Double-acting piston of a small gripper, pushed back by a spring when air fails.

Heights in millimetres from the plane where it rests on the lower cap:
- Cylinder: 40 bore, hard anodised; stroke 7.15; 4 to 8 bar on either side. Air from below arrives round the cap's 35 mm face.
- Upper stop: a boss 23 across at 23.15, with an 11.6 hole mouth.
- Rod: 10.96 across, its end at 9.5. It is held by an M5 x 12 socket screw from below, head 8.5 by 5, on a bonded sealing washer 9 by 1, which keeps air from passing through the screw's hole. The joint carries 1215 N.
- Spring: 31 outside, 24.6 inside, its lower end at 3; 185 to 286 N.
- Seal: X-ring 34.59 x 2.62.
- Ring magnet: 39 x 35 x 4, from 9.5 up, for outside switches.

500 a year are needed, to fit at any angle.

The shape is round throughout, so it is turned from 6061-T6 bar, the spring's seat with a face-grooving tool, and hard anodised to slide in the bore.

The piston is 39.8 across. The seal groove is 35.4 in diameter, which squeezes the X-ring by 12 percent. The spring sinks into a cup 32.5 across, so the spring's length and the piston's overlap. The cup's floor is 2.5 thick and bends to and fro at each stroke, so it meets the hub in a radius of 2.

The hub is 18 across and 16 high. It holds the rod in a socket 6.5 deep and meets the boss at the top of the stroke. Below the rod, a 3 mm web takes the screw, whose head and washer sink into a recess 6.5 deep and stay clear of the cap. A pad 18 across and 0.5 high lets air under the piston at rest. The magnet is glued round the skirt.

The part in OpenSCAD (millimetres):

```openscad
// Piston. The pad lies on z = 0.

$fn = 192;

EDGE = 0.3;                             // broken edges
LEAD_IN = 0.5;                          // chamfers that lead a piece in
ROD_D = 11;
ROD_END_Z = 14.5;
BORE_D = 40;
PISTON_PLAY = 0.2;
PISTON_Z = 5;
PISTON_H = 16;
SKIRT_H = 14;
PAD_D = 18;                             // the pad lets air under the piston at rest
PAD_H = 0.5;
HUB_D = 18;
CUP_D = 32.5;                           // spring seat
CUP_Z = 3;
HUB_ROOT = 2;                           // the seat's floor bends to and fro here at every stroke
SCREW_CLEAR_D = 5.3;
SCREW_SINK_D = 10;
SCREW_SINK = 6.5;
PISTON_GROOVE_D = 35.4;
PISTON_GROOVE_W = 3.2;
PISTON_GROOVE_Z = 3.5;
MAGNET_BORE = 35;
MAGNET_Z = 9.5;
MAGNET_PLAY = 0.1;

PILOT_Z = ROD_END_Z - PISTON_Z;         // the rod's seat in the piston

r = (BORE_D - PISTON_PLAY) / 2;
groove_top = PISTON_GROOVE_Z + PISTON_GROOVE_W;
seat = (MAGNET_BORE - MAGNET_PLAY) / 2;

// Half section of the piston, as (radius, z) corners
module body_profile() {
    polygon([
        [SCREW_SINK_D / 2, 0],
        [PAD_D / 2, 0],
        [PAD_D / 2 + PAD_H, PAD_H],
        [r - LEAD_IN, PAD_H],
        [r, PAD_H + LEAD_IN],
        [r, PISTON_GROOVE_Z],
        [PISTON_GROOVE_D / 2, PISTON_GROOVE_Z],
        [PISTON_GROOVE_D / 2, groove_top],
        [r, groove_top],
        [r, MAGNET_Z - LEAD_IN],
        [r - LEAD_IN, MAGNET_Z],
        [seat, MAGNET_Z],
        [seat, SKIRT_H - EDGE],
        [seat - EDGE, SKIRT_H],
        [HUB_D / 2, SKIRT_H],
        [HUB_D / 2, PISTON_H],
        [ROD_D / 2 + EDGE, PISTON_H],
        [ROD_D / 2, PISTON_H - EDGE],
        [ROD_D / 2, PILOT_Z],
        [SCREW_CLEAR_D / 2, PILOT_Z],
        [SCREW_CLEAR_D / 2, SCREW_SINK],
        [SCREW_SINK_D / 2, SCREW_SINK]
    ]);
}

// Half section of the spring's cup, rounded at the root of the hub
module cup_profile() {
    root_r = HUB_D / 2 + HUB_ROOT;
    hull() {
        translate([root_r, CUP_Z + HUB_ROOT])
            circle(HUB_ROOT);
        translate([root_r, CUP_Z])
            square([CUP_D / 2 - root_r, PISTON_H]);
        translate([HUB_D / 2, CUP_Z + HUB_ROOT])
            square([HUB_ROOT, PISTON_H - HUB_ROOT]);
    }
}

rotate_extrude()
    difference() {
        body_profile();
        cup_profile();
    }
```
